We need the hard stop for a robot's turning column. A nose on the column throws it from side to side, so that the column can pass half a turn both ways.

Datum is the centre of a fixed 20 mm pin, which is horizontal and points at the column's axis. The stop swings on it in a slot that is 27 mm wide along the pin, its middle 236 mm from that axis. The slot's floor is 28 mm below the pin. Its walls lean out at 20° and stand 44 mm to each side at a height of 47 mm.

The nose passes with its underside 102 mm above the pin. It is 28 mm wide there, and its flanks spread upward at 21° from vertical. While the stop lies over, a horn passes at 130 mm.

The drive can push with 4,900 N m. In a crash the stop may bend, but the base may not break. Coolant splash; 400 a year.

At 236 mm, 4,900 N m is a push of 21 kN on something that must tip freely and be cheap to change. A flat dog does it, laser-cut from 25 mm S355 plate, which leaves 1 mm on each side in the slot. The pivot is drilled to 20.5 mm. The part is tumbled and powder-coated against the splash.

The foot is 48 mm wide. Its shoulders, 60 mm from the pivot, land on the slot's wall when the dog leans 21°. Its flank then lies parallel to the nose's and they meet face to face, 10 mm (2.4°) past the half turn.

The tip is 129 mm from the pivot. Leaning, its rounded corner stands 124 mm high: 22 mm of overlap with the nose, and nearly 6 mm under the horn.

Above the shoulders the dog tapers to 28 mm. Bending peaks at 120 to 130 MPa along the taper, well below yield. In a crash it bends there, outside the slot.

The part in CadQuery (millimetres):

```python
"""J1 stop dog, drawn lying flat: the pin's axis is z, and y points up when the dog stands in its slot. The origin is on that axis, in the dog's face toward the column."""

import cadquery as cq

DOG_PIN = (20, 50)
DOG_THICK = 25
DOG_HALF, DOG_SHOULDER, DOG_TIP, DOG_NECK, DOG_LENGTH = 24, 60, 14, 100, 129

result = (
    cq.Workplane("XY")
    .moveTo(DOG_HALF, 0)
    .lineTo(DOG_HALF, DOG_SHOULDER)
    .lineTo(DOG_TIP, DOG_NECK)
    .lineTo(DOG_TIP, DOG_LENGTH)
    .lineTo(-DOG_TIP, DOG_LENGTH)
    .lineTo(-DOG_TIP, DOG_NECK)
    .lineTo(-DOG_HALF, DOG_SHOULDER)
    .lineTo(-DOG_HALF, 0)
    .threePointArc((0, -DOG_HALF), (DOG_HALF, 0))
    .close()
    .extrude(DOG_THICK)
    # Neck
    .edges("|Z")
    .filter(lambda e: abs(e.Center().y - DOG_NECK) < 0.1)
    .fillet(40)
    # Tip
    .edges("|Z and >Y")
    .fillet(4)
    # Pivot
    .faces(">Z")
    .workplane(origin=(0, 0, DOG_THICK))
    .hole(DOG_PIN[0] + 0.5)
)
```
